This panel closes the chassis side of an indoor show rover between its two leg struts. Staff take it off, legs in place, to reach the electrics. Four a year, the same piece for left and right.

Datum: y from the chassis middle, positive to the rear; z from the floor.

- Struts: their edges stand at y ±317.5.
- Frame tubes, 40 mm high, centred at z 660 and 920, with M4 threads at y ±303 (lower) and y -303, -237, -47, 49, 239 (upper). The upper screws also hold armour outside.
- The two halves of a plastic pod hang outside, held by 3.5 mm tapping screws from within at (±40, 700), (±250, 700) and (±145, 775).
- A 5 mm cable passes at (-110, 730) in a grommet for a 16 mm hole.
- Load: a palm pushes 100 N down on the pod, 125 mm out.

It has to cover, carry a light pod and come off easily, so a flat sheet is enough. I cut it by laser from 1.5 mm 5052 and powder coat it. Nothing needs a fold, because the frame tubes back both long edges.

It is 633 × 300 mm, which leaves 1 mm to each strut and covers both tubes to their outer edges. Seven 4.5 mm holes take the M4 screws and six 4 mm holes the pod's tapping screws. The cable's hole is 16 mm for its grommet.

The palm's push makes 12.5 N m. Over the 75 mm between the pod's screw rows that is at most 170 N on the top screw. Under its 6.6 mm head that is a pressure of about 8 MPa. How far the sheet flexes between the tubes is to be tried on the first piece.

All holes go straight through and neither face has a feature of its own, so one cut file serves both sides.

The model, in CadQuery:

```python
"""Side panel. Comes off with the legs in place, and lets the electrics tray out.

Drawn lying flat: x is the brief's y, y is the brief's z, and z = 0 is the middle of the sheet's thickness.
"""

import math
import cadquery as cq

CLEAR = {3: 3.4, 4: 4.5, 5: 5.5, 6: 6.6, 8: 9}
TAPPING_CLEAR = 4
WHEELBASE = 1300
TUBE = 40
FRAME_LOW = 640
FRAME_HIGH = 940
LOW_Z = FRAME_LOW + TUBE / 2
HIGH_Z = FRAME_HIGH - TUBE / 2
SKIRT_SCREWS_Y = (-550, -470, -303, 303, 470, 670)
SHEET = 1.5
CABLE_HOLE = 16
LEG = 360
LEG_ANGLE = 42
HIP_Y = WHEELBASE / 2 - LEG * math.cos(math.radians(LEG_ANGLE))
STRUT_HALF = 65
STRUT_SEAM = 1
FRONT_ARMOUR_SCREWS = (-530, -303)
ARMOUR_BOX_CENTRES = (-142, 144)
ARMOUR_BOX_SCREW = 95
SIDE_RAIL_SCREWS = (490, 690)
POD_SCREWS_YZ = ((40, 700), (250, 700), (145, 775))
POD_CABLE = (-110, 730)

ARMOUR_BOX_SCREWS_Y = [y + way * ARMOUR_BOX_SCREW for y in ARMOUR_BOX_CENTRES for way in (-1, 1)]
UPPER_SIDE_SCREWS_Y = [*FRONT_ARMOUR_SCREWS, *ARMOUR_BOX_SCREWS_Y, *SIDE_RAIL_SCREWS]
POD_SCREWS = [(way * y, z) for way in (-1, 1) for y, z in POD_SCREWS_YZ]

end = HIP_Y - STRUT_HALF - STRUT_SEAM

# the screw holes that fall on this panel
screws = [(y, HIGH_Z) for y in UPPER_SIDE_SCREWS_Y] + [(y, LOW_Z) for y in SKIRT_SCREWS_Y]
screws = [p for p in screws if -end < p[0] < end]

result = (
    cq.Workplane("XY", origin=(0, (FRAME_LOW + FRAME_HIGH) / 2, 0))
    .box(2 * end, FRAME_HIGH - FRAME_LOW, SHEET)
    .edges("|Z")
    .fillet(3)
    .faces(">Z")
    .workplane(origin=(0, 0, 0))
    .pushPoints(screws)
    .hole(CLEAR[4])
    .pushPoints(POD_SCREWS)
    .hole(TAPPING_CLEAR)
    .pushPoints([POD_CABLE])
    .hole(CABLE_HOLE)
)
```
